A free track wheel consists of two rim discs on a common centre that turns on a fixed axle. Design that centre; 60 a year. Axial positions are from the wheel's mid-plane, outboard positive.

- Two bearings, sealed on both sides, 35 mm outside and 11 mm wide, held 7 mm apart by a spacer between the inner rings and another between the outer rings; the stack runs from −16 to +13 mm. Their outer rings turn with the part.
- The rim discs have 45 mm bores and seat at −9 and +9 mm.
- Each disc takes three M6 screws on a 60 mm circle, the two sets offset by 60 degrees; the screws reach 12.5 mm in.
- The axle is 20 mm thick where it enters inboard.
- Radial load up to 1,180 N, in mud and water.

Everything here is concentric, so the part is turned from aluminium 6061-T6. Because the outer rings turn under load, they would creep in a loose bore; the bore is 34.98 mm, a light press. A 2 mm lip at the inboard end stops the first bearing, and a circlip in a 37 mm groove holds the second. The lip's 30 mm opening leaves 5 mm all round the axle.

The flange is 18 mm wide, which puts the discs where they belong, and 72 mm across, which leaves 3 mm outside the M6 threads. Six threads go right through it; each disc uses every second one, so screws from both sides can overlap in depth without meeting.

On each side a 44.95 mm pilot centres a disc. About 4 mm of wall remains between pilot and circlip groove. Overall length is 36 mm.

The model, in OpenSCAD:

```openscad
// Hub.

$fn = 96;

FIT = 0.05;  // comes off every spigot, pilot and plain journal
RING_PRESS = 0.02;  // comes off the bore round a turning outer ring; a shoulder and a circlip hold it
LEAD = 0.5;  // lead-in chamfer
PILOT_D = 45;
WHEEL_PCD = 60;
HUB_L = 36;
HUB_FLANGE_D = 72;
HUB_FLANGE_W = 18;
HUB_LIP = 2;
HUB_LIP_D = 30;
WHEEL_BEARING = [15, 21.4, 35, 11];  // 6202: bore, inner ring, outside, width
HUB_CLIP = [35, 37, 1.5, 3.4];  // DIN 472: bore, groove, thickness, width
HUB_SPACER_L = 7;
HUB_SEAT = HUB_LIP - HUB_L / 2;
HUB_STACK = HUB_SEAT + 2 * WHEEL_BEARING[3] + HUB_SPACER_L;
eps = 0.01;

end = HUB_L / 2;
flange = HUB_FLANGE_W / 2;
pilot = (PILOT_D - FIT) / 2;
bore = (WHEEL_BEARING[2] - RING_PRESS) / 2;
groove = HUB_CLIP[1] / 2;
slot = HUB_STACK + HUB_CLIP[2] + 0.1;

// A plain hole down from the origin.
module drilled(d, depth) {
    translate([0, 0, -depth - eps])
        cylinder(d = d, h = depth + 2 * eps);
}

module hub() {
    difference() {
        rotate_extrude()
            polygon([
                [HUB_LIP_D / 2, -end],
                [pilot - LEAD, -end],
                [pilot, -end + LEAD],
                [pilot, -flange],
                [HUB_FLANGE_D / 2 - LEAD, -flange],
                [HUB_FLANGE_D / 2, -flange + LEAD],
                [HUB_FLANGE_D / 2, flange - LEAD],
                [HUB_FLANGE_D / 2 - LEAD, flange],
                [pilot, flange],
                [pilot, end - LEAD],
                [pilot - LEAD, end],
                [bore + LEAD, end],
                [bore, end - LEAD],
                [bore, slot],
                [groove, slot],
                [groove, HUB_STACK],
                [bore, HUB_STACK],
                [bore, HUB_SEAT],
                [HUB_LIP_D / 2, HUB_SEAT]
            ]);
        for (a = [30:60:330])
            rotate([0, 0, a])
                translate([WHEEL_PCD / 2, 0, flange])
                    drilled(6, HUB_FLANGE_W);
    }
}

hub();
```
